A painting robot's lower arm swings on a reducer at one side. This part holds the steadying bearing at the other. Datum: shoulder axis; x rearward, y up, depth outward from the shoulder housing's seat. Sizes in mm.

- Seat on the housing: M12 threads at (−2, −231), (86, −231), (44, −215); 8 mm pin holes at (−16, −245), (102, −245). The first takes a round pin, the second a diamond pin, relieved along x.
- Bearing 60 × 95 × 18 at depth 194 to 212. Its outer ring must slide 2 endwise. The shaft ends at depth 218.
- The arm turns at depths up to 190. There, only a wedge with corners (−10, −180), (100, −180), (150, −265) and (−55, −265) stays free.
- Lifting eye M12 at (90, 159), depth 212, carrying half of 386 kg.
- A 4 mm gauge pin enters at radius 119, 70° above rearward.
- Bearing load in an emergency stop: plan on 3 kN across the axis; the reducer takes the rest.
- Paint booth; 300 a year.

The bearing hangs about 200 mm outside its seat, and the only way past the swinging arm is below it. So the part is a ribbed plate with a hollow foot reaching back under the arm. A356, sand cast, makes both in one piece; a bolted foot would add a joint in the load path.

The plate is 36 mm deep with a 7 mm web. Ribs 9 mm thick run from the bearing boss to the rim. The foot is cored from outside, with 7 mm walls, and the three screws go in through that hollow onto a 16 mm floor.

The bearing seat is 95 mm in bore and 20 mm deep, which gives the 2 mm of float. In a stop, 3 kN acts 245 mm above the pins. Set 118 mm apart and left to carry that twist alone, each would take 3 × 245 / 118 = 6.2 kN, or 124 MPa in the round pin and 235 MPa in the diamond pin's 26.4 mm², which hardened steel bears. But the diamond pin's land, 1 × 9 mm, would then press on the housing's iron with about 690 MPa and mark it, so the screws must take a good share of the twist by friction. Tightened to 60 N m, each pulls about 25 kN, and they stand 45, 44 and 11 mm from their middle: at a friction of 0.15 they hold 0.15 × 25 × 100 = 375 of the 735 N m. That leaves 3.1 kN on each pin and about 340 MPa under the land, which ductile iron bears. The casting is then painted, with the bearing seat, the foot's seat and all holes and spot faces masked: paint in the bore would stop the ring from sliding.

The model, in FreeCAD:

```python
"""Far cheek. x runs rearward and y up, from the waist axis at floor level: the shoulder axis (axis 2) stands at (-150, 467).
z runs inward, and the housing's seat lies at z = -156, so the brief's depth is -156 - z."""

import math
import FreeCAD as App
import Part
from FreeCAD import Vector


def sin(degrees):
    return math.sin(math.radians(degrees))


def cos(degrees):
    return math.cos(math.radians(degrees))


def tan(degrees):
    return math.tan(math.radians(degrees))


def polar(radius, angle, centre=(0, 0)):
    return centre[0] + radius * cos(angle), centre[1] + radius * sin(angle)


SHOULDER_AHEAD, SHOULDER_HEIGHT = 150, 467
FLIP = App.Rotation(Vector(1, 0, 0), 180)
PIN_FIT = 0.02
DRAFT = 2
PITCH = {12: 1.75}
CLEARANCE = {12: 13.5}
DRILL_POINT = 140
ZERO_PIN = 4


def at(spots, z, down=False):
    """Places on a face at height z that looks up, or down."""
    return [App.Placement(Vector(*spot, z), FLIP if down else App.Rotation()) for spot in spots]


def clear(places, size, depth, seat):
    """Clearance holes with a spot face: diameter, height above the place"""
    r = CLEARANCE[size] / 2
    return cutters(places, [(0, seat[1]), (seat[0] / 2, seat[1]), (seat[0] / 2, 0), (r, 0), (r, -depth), (0, -depth)])


def tapped(places, size, depth):
    r, core = size / 2, round(size - PITCH[size], 2) / 2
    drill_depth = depth + 2 * PITCH[size]
    return cutters(places, [(0, 0), (r, 0), (r, -depth), (core, -depth), (core, -drill_depth), (0, -drill_depth - core / tan(DRILL_POINT / 2))])


def reamed(places, d, depth):
    core = (round(d) - 0.15) / 2
    return cutters(places, [(0, 0), (d / 2, 0), (d / 2, -depth), (0, -depth - core / tan(DRILL_POINT / 2))])


def bored(places, d, depth, lead):
    return cutters(places, [(0, 0), (d / 2 + lead, 0), (d / 2, -lead), (d / 2, -depth), (0, -depth)])


def zero_hole(places, through):
    """Each axis has one in both its links, and stands at its zero when the gauge's pins enter the two"""
    r = ZERO_PIN / 2
    return cutters(places, [(0, 0), (r, 0), (r, -through), (0, -through)])


def cutters(places, points):
    """Turns a profile (radius, height) into a cutter at each place, where z points out of the work."""
    profile = Part.Face(Part.makePolygon([Vector(x, 0, z) for x, z in points + points[:1]]))
    cutter = profile.revolve(Vector(0, 0, 0), Vector(0, 0, 1), 360)
    return [cutter.transformed(place.toMatrix()) for place in places]


def rounded(corners):
    """The circles (x, y, r) that round a convex counter-clockwise polygon of corners (x, y, r)."""
    circles = []
    for k, (x, y, r) in enumerate(corners):
        here = Vector(x, y, 0)
        back, on = [(Vector(*corners[(k + step) % len(corners)][:2], 0) - here).normalize() for step in (-1, 1)]
        centre = here + (back + on).normalize() * (r / math.sin(back.getAngle(on) / 2))
        circles.append((centre.x, centre.y, r))
    return circles


def oblong(x0, x1, y0, y1, r):
    return [(x0 + r, y0 + r, r), (x1 - r, y0 + r, r), (x1 - r, y1 - r, r), (x0 + r, y1 - r, r)]


def belt(circles, z=0, inset=0):
    """The closed wire that runs counter-clockwise round circles (x, y, r)."""
    circles = [(x, y, r - inset) for x, y, r in circles]
    following = circles[1:] + circles[:1]
    ways = [math.degrees(math.atan2(y1 - y0, x1 - x0) - math.acos((r0 - r1) / math.hypot(x1 - x0, y1 - y0)))
            for (x0, y0, r0), (x1, y1, r1) in zip(circles, following)]
    edges = []
    for k, (x, y, r) in enumerate(circles):
        start = ways[k - 1] % 360
        sweep = (ways[k] - ways[k - 1]) % 360
        edges.append(Part.makeCircle(r, Vector(x, y, z), Vector(0, 0, 1), start, start + sweep))
        x1, y1, r1 = following[k]
        edges.append(Part.makeLine(Vector(*polar(r, ways[k], (x, y)), z), Vector(*polar(r1, ways[k], (x1, y1)), z)))
    return Part.Wire(edges)


def block(circles, z0, z1, draft=0, edge=0, inset=0):
    """An outline drawn from z0 to z1, with draft, and with a radius on the edge where it ends."""
    height = abs(z1 - z0)
    end_inset = inset + height * tan(draft)
    if len(circles) == 1:
        x, y, r = circles[0]
        body = Part.makeCone(r - inset, r - end_inset, height, Vector(x, y, z0), Vector(0, 0, 1 if z1 > z0 else -1))
    else:
        body = Part.makeLoft([belt(circles, z0, inset), belt(circles, z1, end_inset)], True, True)
    if edge:
        body = body.makeFillet(edge, [e for e in body.Edges if abs(e.CenterOfMass.z - z1) < 0.01])
    return body


DOWEL = 8
DOWEL_LENGTH = 20
TUB_SIDE = 156
BRIDGE = rounded([(-200, 204, 20), (-18, 204, 20), (-58, 283, 24), (-146, 283, 24)])  # the far cheek reaches under the lower arm
BRIDGE_SPOTS, BRIDGE_DOWELS, BRIDGE_SCREW = [(-152, 236), (-64, 236), (-106, 252)], [(-166, 222), (-48, 222)], 12
CHEEK = [(-140, 268, 66), (-60, 268, 66), (96, 476, 110), (-20, 428, 198), (-200, 488, 108)]
CHEEK_EDGE, CHEEK_BACK, CHEEK_WALL, CHEEK_ROUND = -350, -386, 7, 2
CHEEK_RIBS = [(0, 330), (16, 300), (95, 135), (150, 140), (200, 135), (-32, 290)]  # angle, and length from axis 2 less 60; the rim trims them
CHEEK_CROSS_RIBS = [((56, 614), (165, 467)), ((38, 620), (38, 588))]  # from and to
CHEEK_BEARING, CHEEK_BOSS = (60, 95, 18), 124  # 6012
BRIDGE_WALL = 16
SHOULDER_SPOT = (-SHOULDER_AHEAD, SHOULDER_HEIGHT)
CHEEK_FLOAT = 2  # the bearing's outer ring slides in its seat, which is so much deeper: the reducer alone holds the arm endwise
CHEEK_SEAT = bored(at([SHOULDER_SPOT], CHEEK_EDGE), CHEEK_BEARING[1], CHEEK_BEARING[2] + CHEEK_FLOAT, 1)
SHOULDER_ZERO, ZERO_BOSS = (119, 70), 10  # radius and angle from axis 2; the boss's radius
CHEEK_ZERO = zero_hole(at([polar(*SHOULDER_ZERO, SHOULDER_SPOT)], CHEEK_BACK, down=True), CHEEK_EDGE - CHEEK_BACK - 4)
CHEEK_EYE_PLACE = App.Placement(Vector(-60, 626, (CHEEK_EDGE + CHEEK_BACK) / 2), App.Rotation(Vector(1, 0, 0), -90))
CHEEK_EYE_PAD = oblong(CHEEK_EYE_PLACE.Base.x - 22, CHEEK_EYE_PLACE.Base.x + 22, CHEEK_EYE_PLACE.Base.y - 40, CHEEK_EYE_PLACE.Base.y + 2.5, 4)
CHEEK_EYE_THREAD = tapped([CHEEK_EYE_PLACE], 12, 24)
CHEEK_HOLES = (clear(at(BRIDGE_SPOTS, -TUB_SIDE - BRIDGE_WALL, down=True), BRIDGE_SCREW, BRIDGE_WALL, (22, 4))
               + reamed(at(BRIDGE_DOWELS, -TUB_SIDE), DOWEL - PIN_FIT, DOWEL_LENGTH / 2))


def cheek_outer():
    web = CHEEK_BACK + CHEEK_WALL
    cheek = block(CHEEK, CHEEK_BACK, CHEEK_EDGE, DRAFT, CHEEK_ROUND)
    cheek = cheek.cut(block(CHEEK, CHEEK_EDGE + 1, web, 3, 4, CHEEK_WALL + 1))
    cheek = cheek.fuse(block([(*SHOULDER_SPOT, CHEEK_BOSS / 2)], web - 1, CHEEK_EDGE, 3))
    cheek = cheek.fuse(block([(*polar(*SHOULDER_ZERO, SHOULDER_SPOT), ZERO_BOSS)], web - 1, CHEEK_EDGE - 4, 3))
    rim = block(CHEEK, CHEEK_BACK, CHEEK_EDGE, inset=4)
    for ends in [(SHOULDER_SPOT, polar(length + 60, angle, SHOULDER_SPOT)) for angle, length in CHEEK_RIBS] + CHEEK_CROSS_RIBS:
        rib = block([(*end, 4.5) for end in ends], web - 1, CHEEK_EDGE - 4, 3)
        cheek = cheek.fuse(rib.common(rim))
    cheek = cheek.removeSplitter()
    cheek = cheek.cut(block([(*SHOULDER_SPOT, CHEEK_BEARING[1] / 2 - 4)], CHEEK_EDGE + 4, web + 2, 3, 3))
    cheek = cheek.fuse(block(BRIDGE, CHEEK_BACK, -TUB_SIDE, 1))
    cheek = cheek.fuse(block(CHEEK_EYE_PAD, CHEEK_BACK, CHEEK_EDGE, 1)).removeSplitter()
    return cheek.cut(Part.makeBox(60, 10, 60, CHEEK_EYE_PLACE.Base + Vector(-30, 0, -30)))


def cheek_room():
    return block(BRIDGE, CHEEK_BACK - 1, -TUB_SIDE - BRIDGE_WALL - 2, 1, 3, CHEEK_WALL)


cheek = cheek_outer().cut(cheek_room())
for cutter in CHEEK_SEAT + CHEEK_HOLES + CHEEK_ZERO + CHEEK_EYE_THREAD:
    cheek = cheek.cut(cutter)

result = cheek.removeSplitter()
Part.show(result)
```
